- Role: the left side of a robot cart's crate bay. Its outer face is 215 mm from the centre line. Lengths are from the cart's front, heights from the path.
- It stands on three tubes, tops at 166 mm, with M5 threads 200 mm from the centre line at 340, 860 and 1,235 mm. Two end tubes, 30 mm wide at 130 and 1,350 mm, carry brackets and must stay clear.
- End skins lean 23° and meet its top, at 680 mm, at 285 and 1,195 mm.
- M4 fixings: deck at 360, 740 and 1,120 (height 407); end walls at 299 and 1,181 (440 and 630); mast stay at 1,220 and 1,253 (423); outer cover's ledge every 290 from 160 (293).
- Four 22 mm controls, with bezels up to 40 mm, need hands from outside, above a cover 315 mm high and below the deck at 395 mm.
- Electrics behind the cover need access.
- Loads: 150 N from crates; 280 N lengthwise from the stay; people push the cart by the top edge.
- 30 a year, washed down.

This is a large, lightly loaded panel with many holes, which suits laser-cut and bent sheet. I use 5052 aluminium, 1.5 mm thick, because it bends well and stands up to wash water under paint.

A 27 mm foot turns inward onto the tubes. The top turns inward by 14 mm, which stiffens the edge and gives hands something blunt to push. Both ends are cut at 23° to follow the skins, and step back below 220 mm, to pass the end tubes by 10 mm.

Four windows of 240 x 99 mm open onto the electrics. The 50 mm posts between them take three of the ledge's fixings and the stay's load. If only the three inner posts work, each takes 93 N, and 93 N x 50 mm on 625 mm³ is 7.5 MPa.

The controls sit in 22.3 mm holes at 346 mm high, so a 40 mm bezel clears the cover by 11 mm. They are 50 mm apart or more, which leaves room between bezels. The ledge's holes are 5.4 mm for clinch nuts, because nobody can hold a nut behind them. The wall mirrors the right one, so it also has that one's 5 mm cable tie hole, at 245 mm (height 187), which stays empty here.

CAD program (CadQuery, mm):

```python
"""Left wall."""

import math
import cadquery as cq

LENGTH = 1480
HALF_WIDTH = 460
MIDDLE = LENGTH / 2
RIM_Z = 680
BAY_HALF = 215
SEAM_GAP = 1
BAY_Y = 285
RIM_LEAN = 23
BAY_SHEET = 1.5
WALL_FOOT = 27
WALL_RIM = 14
DECK_Z = 395
LEDGE_SCREWS = [(MIDDLE + 290 * k, 293) for k in range(-2, 3)]
WINDOW_Z = (194, 293)
WALL_STEP_Z = 220
SILL_TIE_Y = 245
DECK_SCREW_Y, DECK_SCREW_Z = (360, MIDDLE, LENGTH - 360), DECK_Z + 12
END_SCREW_Y, END_SCREW_Z = 14, (440, 630)
WALL_SWITCH_Y = (450, 500, 550, 620)
WALL_SWITCH_Z = 346
TUBE = 30
FRAME_Z = 136
FRAME_TOP = FRAME_Z + TUBE
END_Y = 130
CROSS_Y = (340, 860, 1235)
WALL_NUT_X = 200
STAY_Z = 435
STAY_SCREW_Y = (1220, 1253)


def tan(degrees):
    return math.tan(math.radians(degrees))


def web():
    """A workplane on the wall's outer face with axes y and z; it faces into the metal."""
    return cq.Workplane("YZ", origin=(-BAY_HALF, 0, 0))


def holes(points, diameter):
    """Round cutters through the upright sheet."""
    return web().pushPoints(points).circle(diameter / 2).extrude(BAY_SHEET)


def wall_edge(z):
    """The y of the wall's front edge at height z, 1 behind the end skin."""
    return BAY_Y + SEAM_GAP - (RIM_Z - z) * tan(RIM_LEAN)


WALL_SCREW_POINTS = [(y, z) for y in (BAY_Y + END_SCREW_Y, LENGTH - BAY_Y - END_SCREW_Y) for z in END_SCREW_Z]
DECK_SCREW_POINTS = [(y, DECK_SCREW_Z) for y in DECK_SCREW_Y]
STAY_SCREW_POINTS = [(y, STAY_Z - 12) for y in STAY_SCREW_Y]


def make_left_wall():
    edge = [
        (END_Y + 25, FRAME_TOP - 1),
        (END_Y + 25, WALL_STEP_Z),
        (wall_edge(WALL_STEP_Z), WALL_STEP_Z),
        (wall_edge(RIM_Z - 9), RIM_Z - 9),
        (wall_edge(RIM_Z), RIM_Z - 9),
        (wall_edge(RIM_Z), RIM_Z + 1),
    ]
    inner_x = -BAY_HALF + BAY_SHEET
    section = [
        (-BAY_HALF + WALL_FOOT, FRAME_TOP),
        (-BAY_HALF, FRAME_TOP),
        (-BAY_HALF, RIM_Z),
        (-BAY_HALF + WALL_RIM, RIM_Z),
        (-BAY_HALF + WALL_RIM, RIM_Z - BAY_SHEET),
        (inner_x, RIM_Z - BAY_SHEET),
        (inner_x, FRAME_TOP + BAY_SHEET),
        (-BAY_HALF + WALL_FOOT, FRAME_TOP + BAY_SHEET),
    ]
    # bent sheet: inside of the bends first, then the outside
    sheet = (
        cq.Workplane("XZ")
        .polyline(section).close()
        .extrude(-LENGTH)
        .edges("|Y").filter(lambda e: abs(e.Center().x - inner_x) < 0.01)
        .fillet(BAY_SHEET)
        .edges("|Y").filter(lambda e: abs(e.Center().x + BAY_HALF) < 0.01)
        .fillet(2 * BAY_SHEET)
    )
    contour = (
        cq.Workplane("YZ")
        .polyline([*edge, *[(LENGTH - y, z) for y, z in edge[::-1]]]).close()
        .extrude(-HALF_WIDTH)
    )
    # service windows behind the outer cover
    windows = (
        web()
        .center(MIDDLE, sum(WINDOW_Z) / 2)
        .rarray(290, 1, 4, 1)
        .rect(240, WINDOW_Z[1] - WINDOW_Z[0])
        .extrude(BAY_SHEET)
        .edges("|X").fillet(20)
    )
    nut_holes = (
        cq.Workplane("XY", origin=(0, 0, FRAME_TOP))
        .pushPoints([(-WALL_NUT_X, y) for y in CROSS_Y])
        .circle(6.5 / 2)
        .extrude(BAY_SHEET)
    )
    screws = [*WALL_SCREW_POINTS, *DECK_SCREW_POINTS, *STAY_SCREW_POINTS, (SILL_TIE_Y, WINDOW_Z[0] - 7)]
    return (
        sheet.intersect(contour)
        .cut(windows)
        .cut(holes(screws, 5))
        .cut(holes(LEDGE_SCREWS, 5.4))
        .cut(nut_holes)
        .cut(holes([(y, WALL_SWITCH_Z) for y in WALL_SWITCH_Y], 22.3))
    )


result = make_left_wall()
```
